A drive shaft runs in two matched bearings in an aluminium boss. One part has to clamp their outer rings and hold the shaft's seal. Grease and belt dust are around it.

- Datum: the boss's face, z outward, toward a pulley.
- Boss: 64 mm diameter, with three M5 tapped holes on a 53 mm circle, at 90, 210 and 330 degrees.
- Bearings: 42 mm outside, in a 42 mm bore. Their face lies at z = -2.2, or up to 0.5 mm deeper with a narrow pair. Only the outer ring may be touched.
- Shaft: 25 mm, turning at up to 3,000 rpm.
- Seal: 25 x 40 x 7 mm.
- The pulley, 64 mm across, begins at z = 16.3.
- Axial load: about 260 N, either way.
- Needed: 1,500 a year.

The bearings must be clamped whatever the pair's exact width, so the flange must never touch the boss. A 3 mm spigot reaches the outer ring and holds the flange 0.8 mm off the boss. With a pair 0.5 mm narrow, 0.3 mm still remain.

It is a round part with a seal seat, so it is turned from C45 tube, drilled in a jig and blackened. The spigot is 41.95 mm outside, to enter the 42 mm bore, and 35 mm inside, to bear on the outer ring alone.

The seal sits in a 40 mm seat, 7.3 mm deep, open toward the pulley, where it can be pressed in.

The pulley limits the height. Gap, 9 mm flange and 5 mm screw heads add up to 14.8 mm, which leaves 1.5 mm to the turning pulley. The 63 mm flange stays just inside the boss.

The model, in OpenSCAD:

```openscad
// Bearing retainer. Here z = 0 is the flange's face toward the pulley, and z runs toward the bearings, against the brief's; the boss's face lies at z = 9.8.

$fn = 96;

LEAD_IN = 0.5;
EDGE_BREAK = 0.3;
CLEARANCE = 5.5;  // holes for M5 screws
BEARING = [20, 42, 12];
SHAFT_SEAL = [25, 40, 7];
SEAL_SEAT = 7.3;
RETAINER_D = 63;
RETAINER_T = 9;
RETAINER_SPIGOT = 3;
RETAINER_BORE = 35;
RETAINER_PCD = 53;

eps = 0.01;
height = RETAINER_T + RETAINER_SPIGOT;
flange_r = RETAINER_D / 2;
spigot_r = (BEARING[1] - 0.05) / 2;
seal_r = SHAFT_SEAL[1] / 2;
bore_r = RETAINER_BORE / 2;

// The face that is revolved about z; every edge that stands out is chamfered.
module half_section() {
    polygon([
        // flange and spigot
        [flange_r - LEAD_IN, 0],
        [flange_r, LEAD_IN],
        [flange_r, RETAINER_T - LEAD_IN],
        [flange_r - LEAD_IN, RETAINER_T],
        [spigot_r, RETAINER_T],
        [spigot_r, height - LEAD_IN],
        [spigot_r - LEAD_IN, height],
        // bore and seal seat
        [bore_r + EDGE_BREAK, height],
        [bore_r, height - EDGE_BREAK],
        [bore_r, SEAL_SEAT + EDGE_BREAK],
        [bore_r + EDGE_BREAK, SEAL_SEAT],
        [seal_r, SEAL_SEAT],
        [seal_r, EDGE_BREAK],
        [seal_r + EDGE_BREAK, 0]
    ]);
}

module retainer() {
    difference() {
        rotate_extrude() half_section();
        for (a = [90, 210, 330])
            rotate([0, 0, a])
                translate([RETAINER_PCD / 2, 0, -eps])
                    cylinder(d = CLEARANCE, h = RETAINER_T + 2 * eps);
    }
}

retainer();
```
